Four of these hold the front guard of a floor fan against the rear one, and the owner opens and closes them by finger. The guards meet in two flat steel rims lying face to face, each 8 mm wide and 2 mm thick, 466 mm across outside, with edges rounded to 0.5 mm. Each part turns on a fixed pin in the front rim, on the rim's middle line. The pin has a bearing 4 mm in diameter and 0.5 mm long under a 6 mm head. Closed, the part must press the rims together and stay shut against the fan's vibration; open, it must swing right clear of the rear rim. It stays on the front guard for life. 200,000 a year, indoors, handled often.

It has to flex at every closing and stay bright where fingers rub, so it is stainless spring steel 301, 0.4 mm, blanked in a progressive die and then folded.

The strip is folded into a channel 4 mm wide inside, for the two rims. A parallel rear jaw, at the rims' own 4 mm, would not press them together. So its fold is closed 3.4° past square, and the unloaded mouth measures 3.7 mm where the flat of the jaw ends; those 0.3 mm of spring give some 20 N a clip. Its lip flares by 30° and rides up the rim's rounded edge as the clip swings in. Jaw and lip together reach about 7 mm, within the rim's 8 mm. The folds have an inner radius of 1.6 mm, four thicknesses.

The front leaf carries a 4.2 mm hole for the pin, 19 mm along from the middle of the web, so the whole jaw swings out past the rim. A dimple 0.3 mm high snaps over the rim's inner edge and keeps the clip shut. At the far end a tab, 6.5 mm wide, stands back past the rims for a finger; a 1 mm gap separates it from the jaw.

CAD program (OpenSCAD, mm):

```openscad
/* Rim clip. */

$fn = 96;

RIM_IN = 225;
RIM_W = 8;
RIM_T = 2;
RIM_OUT = RIM_IN + RIM_W;
RIM_R = RIM_IN + RIM_W / 2;
CLIP_T = 0.4;
CLIP_BEND = 1.6;
CLIP_LEAD = 4.5;
CLIP_WEB = [-11, 13];
CLIP_LEAF = 11.5;
CLIP_GRIP = 5;
CLIP_TAB = 6.5;
CLIP_TAB_L = 12;
CLIP_TAB_R = 2.5;
CLIP_LIP = 1.2;
CLIP_FLARE = 30;  // the rear jaw's lead-in
CLIP_PINCH = 3.4;  // the rear fold goes so far past square: the unloaded mouth is 3.7 mm
CLIP_RIVET = [-RIM_R * sin(CLIP_LEAD), RIM_OUT - RIM_R * cos(CLIP_LEAD)];
CLIP_EYE = 4;
CLIP_HOLE = 4.2;
CLIP_RELIEF = 1;
DIMPLE = [-7, 8.6];
DIMPLE_D = 1;
DIMPLE_H = 0.3;

eps = 0.01;

// Points of an arc about c, from angle a to angle b.
function arc(c, r, a, b, steps = 24) =
    [for (i = [0:steps]) let (w = a + (b - a) * i / steps) c + r * [cos(w), sin(w)]];

function unit(v) = v / norm(v);

// A convex corner p of a counterclockwise outline, rounded to radius r.
function corner(before, p, after, r) =
    let (
        u = unit(before - p),
        v = unit(after - p),
        half = acos(u * v) / 2,
        a = atan2(u[0], -u[1])
    )
    r == 0 ? [p] : arc(p + unit(u + v) * r / sin(half), r, a, a + 180 - 2 * half);

// A strip that is folded twice: legs along y, the rear one bent in to pinch, with a flared lip.
module channel(t, bend, gap, front, rear, length) {
    outer = bend + t;
    s = sin(CLIP_FLARE);
    c = cos(CLIP_FLARE);
    flare = [rear, -gap - outer];  // centre of the flare's bend
    front_fold = [0, -bend];
    rear_fold = [0, -gap + bend];
    lip = CLIP_LIP * [c, -s];

    // A point of the rear leg, turned about the centre of its fold.
    function jaw(p) =
        let (q = p - rear_fold)
        rear_fold + [q[0] * cos(CLIP_PINCH) - q[1] * sin(CLIP_PINCH),
                     q[0] * sin(CLIP_PINCH) + q[1] * cos(CLIP_PINCH)];

    rotate([90, 0, 90])
        linear_extrude(length)
            polygon([
                [front, 0],
                [front, t],
                each arc(front_fold, outer, 90, 180),
                each arc(rear_fold, outer, 180, 270 + CLIP_PINCH),
                // the flared lip
                for (p = arc(flare, bend, 90, 90 - CLIP_FLARE)) jaw(p),
                jaw(flare + bend * [s, c] + lip),
                jaw(flare + outer * [s, c] + lip),
                for (p = arc(flare, outer, 90 - CLIP_FLARE, 90)) jaw(p),
                each arc(rear_fold, bend, 270 + CLIP_PINCH, 180),
                each arc(front_fold, bend, 180, 90)
            ]);
}

// x, y, corner radius
CLIP_FACE = [
    [CLIP_WEB[1], 0, 0],
    [CLIP_WEB[1], 3, 4],
    [0, CLIP_LEAF, 14],
    [CLIP_WEB[0], CLIP_LEAF, 6],
    [CLIP_RIVET[0] - CLIP_EYE, CLIP_RIVET[1] + CLIP_EYE, 3.5],
    [CLIP_RIVET[0] - CLIP_EYE, 1, 3.5],
    [CLIP_WEB[0], 1, 0],
    [CLIP_WEB[0], 0, 0]
];

start = CLIP_WEB[0];
end = CLIP_WEB[1];

module folded_strip() {
    difference() {
        translate([start, 0, 0])
            channel(CLIP_T, CLIP_BEND, 2 * RIM_T, 0.5, CLIP_GRIP, end - start);
        translate([end - CLIP_TAB - CLIP_RELIEF, -10, -RIM_T - 20])
            cube(20);
    }
}

// finger tab
module tab() {
    translate([end - CLIP_TAB, -CLIP_BEND, 0])
        rotate([90, 0, 0])
            linear_extrude(CLIP_T)
                hull() {
                    for (x = [CLIP_TAB_R, CLIP_TAB - CLIP_TAB_R])
                        translate([x, -CLIP_TAB_L + CLIP_TAB_R])
                            circle(CLIP_TAB_R);
                    translate([0, -RIM_T])
                        square([CLIP_TAB, eps]);
                }
}

module face() {
    n = len(CLIP_FACE);
    xy = [for (c = CLIP_FACE) [c[0], c[1]]];
    linear_extrude(CLIP_T)
        difference() {
            polygon([
                for (i = [0:n - 1])
                    each corner(xy[(i + n - 1) % n], xy[i], xy[(i + 1) % n], CLIP_FACE[i][2])
            ]);
            translate(CLIP_RIVET)
                circle(d = CLIP_HOLE);
        }
}

// the dimple snaps over the rim's inner edge
module dimple() {
    translate([DIMPLE[0], DIMPLE[1], -DIMPLE_H])
        cylinder(h = DIMPLE_H + eps, r1 = DIMPLE_D / 2, r2 = DIMPLE_D / 2 + DIMPLE_H + eps);
}

difference() {
    union() {
        folded_strip();
        tab();
        face();
        dimple();
    }
    translate([0, 0, CLIP_T])
        dimple();
}
```
